A robot's distance sensor forms its head, and this piece, 3,000 a year, holds it upright on a level deck. From the deck's top and its two M3 threads, 7.7 mm either side of centre, the sensor board's front face stands 6.9 mm behind the threads and takes M3 screws 25.3 mm up at ±12.8 mm; socket pins come through that face 20.5 mm up, within 4 mm of centre, and two 16 mm sensor cans point forward from it, centred 46 mm up at ±14.6 mm. Other screw heads, 5.6 mm across, sit on the deck 8.5 mm ahead of the threads, and pupils may push the top of the cans, 54 mm up, with 10 N.

An angle does this job: a foot on the deck and a neck behind it, from 2 mm 5052-H32, cut by laser with one bend. The two foot holes are drilled after bending, because they lie close to the fold.

The foot points forward under the cans and ends 4.3 mm ahead of its screws, 1.4 mm short of the other screw heads. The neck is 20 mm wide and then spreads into a fork 33.6 mm wide, whose tips carry the board's screws. The gap in the fork is 17.2 mm wide and reaches below the socket pins, so no metal touches them. The tips end well under the cans.

A 10 N push at the top gives 520 N mm at the foot: over 20 × 2²/6 = 13.3 mm³ that is 39 MPa. At the screw holes, where 4.8 mm of each tip is left, 287 N mm gives 45 MPa. Both are far below yield.

The part in CadQuery (millimetres):

```python
"""Head bracket.

The neck stands along y, with the deck's top at y = 46.5; z points forward from the board's front face at z = 0.
Heights count up from the wheel axle; DECK_REAR_X, FACE_X and HEAD_FOOT_FRONT count rearward from it.
"""

import math
import cadquery as cq

LEFT, RIGHT = -1, 1
SIDES = (LEFT, RIGHT)
SHEET, BEND_R = 2, 2
M3_CLEAR = 3.4
DECK_TOP = 46.5
DECK_HOLE_Y = 7.7
DECK_REAR_X = -50.7
FACE_X = -43.8
NECK_HALF, NECK_TOP, FORK_HALF, FORK_LOW, FORK_TOP, FORK_GAP_HALF, FORK_FLOOR = 10, 56, 16.8, 66, 75.8, 8.6, 63.2
HEAD_SCREW_Y, HEAD_SCREW_Z, HEAD_FOOT_HALF, HEAD_FOOT_FRONT = 12.8, 71.8, 14, -55


def both_sides(half):
    """A closed outline from one half of it, mirrored in x."""
    return [*half, *((-a, b) for a, b in reversed(half))]


OUTER_R = BEND_R + SHEET
NECK_ROOT = DECK_TOP + OUTER_R
DIAGONAL = math.sqrt(0.5)

# Neck and fork, flat against the board
half = [(NECK_HALF, NECK_ROOT), (NECK_HALF, NECK_TOP), (FORK_HALF, FORK_LOW),
        (FORK_HALF, FORK_TOP), (FORK_GAP_HALF, FORK_TOP), (FORK_GAP_HALF, FORK_FLOOR)]
neck = (
    cq.Workplane("XY")
    .polyline(both_sides(half)).close()
    .extrude(SHEET)
    .edges("|Z").edges("not <Y").fillet(3)
    .pushPoints([(s * HEAD_SCREW_Y, HEAD_SCREW_Z) for s in SIDES])
    .circle(M3_CLEAR / 2)
    .extrude(SHEET, combine="cut")
)

# Foot on the deck, with a 1 mm round where it widens from the neck
heel, toe = OUTER_R + 1, FACE_X - HEAD_FOOT_FRONT
foot = (
    cq.Workplane("XZ", origin=(0, DECK_TOP, 0))
    .moveTo(0, OUTER_R)
    .lineTo(NECK_HALF, OUTER_R)
    .threePointArc((NECK_HALF + 1 - DIAGONAL, OUTER_R + DIAGONAL), (NECK_HALF + 1, heel))
    .lineTo(HEAD_FOOT_HALF, heel)
    .lineTo(HEAD_FOOT_HALF, toe)
    .lineTo(0, toe)
    .mirrorY()
    .extrude(-SHEET)
    .edges("|Y").edges("<X or >X").fillet(2)
    .pushPoints([(s * DECK_HOLE_Y, FACE_X - DECK_REAR_X) for s in SIDES])
    .circle(M3_CLEAR / 2)
    .extrude(-SHEET, combine="cut")
)

# Bend between them
bend = (
    cq.Workplane("YZ")
    .moveTo(NECK_ROOT, 0)
    .threePointArc((NECK_ROOT - OUTER_R * DIAGONAL, OUTER_R - OUTER_R * DIAGONAL), (DECK_TOP, OUTER_R))
    .lineTo(DECK_TOP + SHEET, OUTER_R)
    .threePointArc((NECK_ROOT - BEND_R * DIAGONAL, OUTER_R - BEND_R * DIAGONAL), (NECK_ROOT, SHEET))
    .close()
    .extrude(NECK_HALF, both=True)
)

result = neck.union(bend).union(foot)
```
